Inside a measuring microscope, a half mirror 15 across and 1 thick must stand at 45° where the lamp's axis crosses the image beam at a right angle, with its front face on the crossing point. The holder goes into a 16 bore along the lamp's axis, from the right, through a block whose right face is 26 from the crossing; the lamp's tube ends 12 to the left of it, and the block has an M4 set screw above the bore, 19 to the right. Light from the left is reflected down the beam to the specimen, and the returning image passes through the mirror and on through a 10 passage, so the holder must let it through, swallow the lamp light that goes straight on, and allow the mirror to be turned about the bore's axis at set-up; 120 a year.

The mirror's angle comes from the part, and its aim is set once by turning the part in its bore.

A plug of 15.95 is turned from 6061 and cut off at 45°. The slanted face lies 1 behind the crossing point, so the front of the 1 thick mirror, cemented on it, lies exactly there. The plug ends 6 short of the lamp's tube.

A 9 bore along the image beam lets the image through. On the slanted face it opens as an ellipse that comes within 0.14 of the mirror's edge; a 10 bore would reach past it.

The head, 19 across and 3 thick, stops against the block and sets the depth. A slot 1.5 wide in it takes a screwdriver for aiming, and it runs parallel to the image beam. The plain round plug then gives the set screw a surface at any angle.

Black anodising absorbs the light that passes straight through the mirror.

The model, in CadQuery:

```python
"""Mirror holder. The origin is the crossing point; z points right, along the bore, and x along the image beam, away from the specimen."""

import cadquery as cq

PLAY = 0.05  # running fits, taken off the shaft

OPTICS_W = 52
PLUG_D = 16
BEAM_D = 10
MIRROR_ON = 45

mirror_cut = (
    cq.Workplane("XY", origin=(0, 0, -PLUG_D))
    .box(2 * PLUG_D, 2 * PLUG_D, PLUG_D + 1, centered=(True, True, False))
    .rotate((0, 0, 0), (0, 1, 0), MIRROR_ON)
)

beam = (
    cq.Workplane("YZ", origin=(-PLUG_D, 0, 0))
    .circle((BEAM_D - 1) / 2)
    .extrude(2 * PLUG_D)
)

slot = cq.Workplane("XY", origin=(0, 0, OPTICS_W / 2 + 1.5)).box(
    2 * PLUG_D, 1.5, 1.5, centered=(True, True, False)
)

holder = (
    cq.Workplane("XY", origin=(0, 0, -6))
    .circle((PLUG_D - PLAY) / 2)
    .extrude(OPTICS_W / 2 + 6)
    .faces(">Z")
    .workplane()
    .circle((PLUG_D + 3) / 2)
    .extrude(3)
    .cut(mirror_cut)
    .cut(beam)
    .cut(slot)
)

result = holder
```
